- A splash tank's end wall has a gap in its upper edge for long bars. This piece stiffens the wall beside the gap, where a bar may knock it.
- The wall is 1.9 mm stainless steel 304. Datum: the table's gutter floor, on the wall's inner face.
- A bead of sealant fills the lowest 3 mm. The wall ends 84 mm up.
- The wall has four 3.2 mm rivet holes in an upright line, 12, 32, 52 and 72 mm up. The gap's edge is 34 mm to one side of them.
- Always wet with coolant, and hands reach past it.
- Yearly need: 800.

The upright edge beside the gap is free, so a knock bends the wall there. A second layer on the inside is the simplest cure. Riveted at a 20 mm pitch, two 1.9 mm sheets are at least twice as stiff as one, and stiffer as far as the rivets stop them from slipping. That holds only above the lowest rivet. The 12 mm of wall below it can bend as a single sheet, and a knock at the top bends them hardest. With the wall held at the gutter floor and the sheets free to slip, the strip's width of wall is 84³ / (84³ − 72³ + 72³ / 2) = about 1.5 times as stiff at its top edge as without the strip, and its foot is no stronger.

The strip is 24 mm wide, which leaves 22 mm between it and the gap's edge. It runs from the top of the sealant to the top of the wall, 81 mm, so the bead can be laid without a break beneath it.

Stainless 304 matches the wall, so neither sheet makes the other corrode. The blank is laser-cut with 2 mm corners. It is small enough to tumble, which rounds every edge without handwork.

CAD program (build123d, mm):

```python
"""Gate strip. Stiffens the wall beside the gate.
z is up, and the gutter floor is at z = 46; y = 0 is the wall's inner face, and x = 0 the line of rivets."""

from itertools import product as combinations
from build123d import *

RIGHT = (1, 0, 0)
BACK = (0, 1, 0)
FRONT = (0, -1, 0)
UP = (0, 0, 1)
ADD = Mode.ADD
CUT = Mode.SUBTRACT


def both(half, middle=0):
    return (middle - half, middle + half)


def row(count, pitch, middle=0):
    return tuple(middle + pitch * (k - (count - 1) / 2) for k in range(count))


def grid(xs, ys, zs):
    """Every point with one of these x, y and z."""
    return list(combinations(*(v if isinstance(v, tuple) else (v,) for v in (xs, ys, zs))))


STOUT = 1.9
GUTTER_FLOOR = 46
TANK_TOP = 130
SEALANT_TOP = GUTTER_FLOOR + 3
RIVET_Z = row(4, 20, 88)
RIVET_HOLE = 3.2


def facing(point, way):
    """A place at a point, with its z along way."""
    return Location(Plane(point, x_dir=BACK if abs(way[0]) > 0.9 else RIGHT, z_dir=way))


def posts(points, way, d, height, mode=ADD):
    """Cylinders that stand on the points."""
    with Locations([facing(p, way) for p in points]):
        Cylinder(d / 2, height, align=(Align.CENTER, Align.CENTER, Align.MIN), mode=mode)


def holes(points, way, d, depth):
    """Holes in a face that looks along way."""
    posts(points, tuple(-v for v in way), d, depth, CUT)


def outline(points, radius=0):
    with BuildSketch(mode=Mode.PRIVATE) as sketch:
        with BuildLine():
            Polyline(*points, close=True)
        make_face()
        if radius:
            fillet(sketch.vertices(), radius)
    return sketch.sketch


def oblong(us, vs, radius=0):
    return outline([(us[0], vs[0]), (us[1], vs[0]), (us[1], vs[1]), (us[0], vs[1])], radius)


def prism(axis, sketch, span, mode=ADD):
    """Extrudes a sketch along an axis; the sketch is drawn in the other two, in the order x, y, z."""
    plane, way = {"x": (Plane.YZ, RIGHT), "y": (Plane.XZ, BACK), "z": (Plane.XY, UP)}[axis]
    extrude(Pos(Vector(way) * min(span)) * (plane * sketch), abs(span[1] - span[0]), dir=way, mode=mode)


with BuildPart() as strip:
    prism("y", oblong(both(12), (SEALANT_TOP, TANK_TOP), 2), (0, STOUT))
    holes(grid(0, 0, RIVET_Z), FRONT, RIVET_HOLE, STOUT)

result = strip.part
```
